A prosthetic hand's thumb is swung through 95° at 140°/s by this gear, which runs in light grease and is driven at 2:1 by a steel pinion of 24 teeth, module 0.5 and 20° pressure angle, at 18 mm centres. Measured along its axis from the front face of the wrist plate, a 684 ball bearing (4 mm bore, 4 mm wide) lies just behind zero, the pinion spans 1.5 to 4.5 mm, and from 8.3 to 13.1 mm an aluminium cradle grips a 7 mm drum of the gear and slips on it at 0.6 N m. A cover leaves 25.6 mm of diameter round the teeth and a 9.2 mm hole at 6.8 to 8 mm; 500 are needed a year.

The ratio and the centres fix 48 teeth of module 0.5, which are 25 mm across the tips and clear the cover by 0.3 mm. Gear, journal and drum are one piece, because a joint between them would have to carry the slipping torque in very little room.

Phosphor bronze runs well against the steel pinion and also against the aluminium cradle when the drum slips. The blank is turned in two set-ups and the teeth are hobbed. At 0.6 N m a tooth carries 0.6 / 0.012 = 50 N, about 83 MPa at its root over the 3 mm face.

The journal is 3.97 mm, which leaves the bearing's bore room for retaining compound. A 5.4 mm shoulder sets the gear against the inner ring only. Between teeth and drum the shaft is 8.6 mm, so it passes the cover's hole and gives the cradle a shoulder.

CAD program (build123d, mm):

```python
"""Swing gear.

z = 0 is the rear face of the teeth, 1.5 mm in front of the wrist plate's front face, and z points toward the cradle.
WRIST_T, GEAR_X and CLAMP_X count from the plate's rear face, 5.5 mm behind its front face.
"""

import math
from build123d import *

PRESSURE = 20
BACKLASH = 0.02
RUN = 0.03
CLAMP_X = (13.8, 18.6)
DRUM_D = 7
SPUR_MODULE = 0.5
GEAR_TEETH = 48
GEAR_X = (7, 10)
WRIST_T = 5.5
LOW = (Align.CENTER, Align.CENTER, Align.MIN)


def polar(r, angle):
    return r * math.cos(math.radians(angle)), r * math.sin(math.radians(angle))


def boss(d, start, end, mode=Mode.ADD):
    """A round feature from one point to another."""
    way = Vector(end) - Vector(start)
    with Locations(Plane(start, z_dir=way)):
        Cylinder(d / 2, way.length, align=LOW, mode=mode)


def flank(module, teeth, backlash):
    """Radius, and half the angle of the gap between two involute teeth, at root, pitch circle and past the tip."""
    pitch = module * teeth / 2
    base = pitch * math.cos(math.radians(PRESSURE))
    involute = lambda r: math.tan(a := math.acos(min(base / r, 1))) - a
    half = (math.pi * module / 2 + backlash) / (2 * pitch) - involute(pitch)
    return [(r, math.degrees(half + involute(r))) for r in (pitch - 1.25 * module, pitch, pitch + 1.1 * module)]


def tooth_gaps(side, angles):
    """A sketch of the gaps with that flank, one at each angle."""
    with BuildSketch() as sketch:
        for angle in angles:
            right, left = [polar(r, angle - a) for r, a in side], [polar(r, angle + a) for r, a in side]
            with BuildLine():
                ThreePointArc(*right)
                Line(right[-1], left[-1])
                ThreePointArc(*left[::-1])
                Line(left[0], right[0])
            make_face()
    return sketch.sketch


def spur_gear(teeth):
    with BuildPart() as gear:
        Cylinder(SPUR_MODULE * (teeth + 2) / 2, GEAR_X[1] - GEAR_X[0], align=LOW)
        gaps = tooth_gaps(flank(SPUR_MODULE, teeth, BACKLASH), [(k + 0.5) * 360 / teeth for k in range(teeth)])
        extrude(gaps, GEAR_X[1] - GEAR_X[0], dir=(0, 0, 1), mode=Mode.SUBTRACT)
    return gear.part


GEAR_STEPS = [(4 - RUN, WRIST_T - 4, WRIST_T), (5.4, WRIST_T, GEAR_X[0]), (DRUM_D, CLAMP_X[0], CLAMP_X[1]), (DRUM_D + 1.6, GEAR_X[1], CLAMP_X[0])]

with BuildPart() as gear:
    add(spur_gear(GEAR_TEETH))
    for d, start, end in GEAR_STEPS:
        boss(d, (0, 0, start - GEAR_X[0]), (0, 0, end - GEAR_X[0]))
    ends = gear.edges().sort_by(Axis.Z)
    chamfer([ends[0], ends[-1]], 0.3)

result = gear.part
```
